On a small spindle, a sheet pointer marks the zero angle for a light sensor. We turn the pointer by hand until it is right, then it has to stay there. Your piece does the holding.

The pointer is 0.5 mm thick, with a round base 11 mm across, and lies on an 11 mm shoulder. From that shoulder a stub stands up 5.5 mm, with an M8 x 0.75 thread that starts 1.3 mm above the shoulder. A lid lies 2.5 mm above the stub's end and doesn't turn. The sensor's body begins 7 mm from the axis, so there is little room at the side. The spindle starts and stops at 200 rad/s² all day. We make 200 a year.

With a fixed lid above and a sensor close beside, only a slim nut fits. I make it 11 mm across, the same as the shoulder, so it bears on the pointer's base all round and stays 1.5 mm clear of the sensor.

It is 5 mm high. With the 0.5 mm pointer under it, it ends level with the stub and keeps the full 2.5 mm to the lid. The thread meets over about 4 mm, five turns of the fine pitch, which is ample for holding a strip of sheet. Threadlocker keeps it there.

A hexagon of useful size would stick out past 11 mm. Instead two flats, 10 mm apart, are milled on the upper half for a thin spanner, and the lower half stays round. The nut is turned and tapped from brass bar, with its edges broken.

The part in build123d (millimetres):

```python
"""Ring nut. z = 0 is its underside, which lies on the pointer, 0.5 above the shoulder; COUPLING_TOP and COUPLING_SHOULDER are heights from a plane 20 above the stub's end."""

from build123d import *

LEAD_IN = 0.3
COUPLING_D = 11
COUPLING_TOP = -20
COUPLING_SHOULDER = -25.5
COUPLING_THREAD = 8
COUPLING_FLATS = 10
POINTER_T = 0.5


def turned(*outline):
    """The half section of a round piece, from (radius, z) corners."""
    with BuildSketch(Plane.XZ) as section:
        Polygon(*outline, align=None)
    return section.sketch


RING_NUT_H = COUPLING_TOP - COUPLING_SHOULDER - POINTER_T

with BuildPart() as nut:
    revolve(turned((COUPLING_THREAD / 2, 0), (COUPLING_D / 2 - LEAD_IN, 0), (COUPLING_D / 2, LEAD_IN), (COUPLING_D / 2, RING_NUT_H - LEAD_IN), (COUPLING_D / 2 - LEAD_IN, RING_NUT_H), (COUPLING_THREAD / 2, RING_NUT_H)), Axis.Z)
    with Locations([(0, side * (COUPLING_FLATS / 2 + 1), RING_NUT_H) for side in (-1, 1)]):
        Box(COUPLING_D, 2, RING_NUT_H, mode=Mode.SUBTRACT)

result = nut.part
```
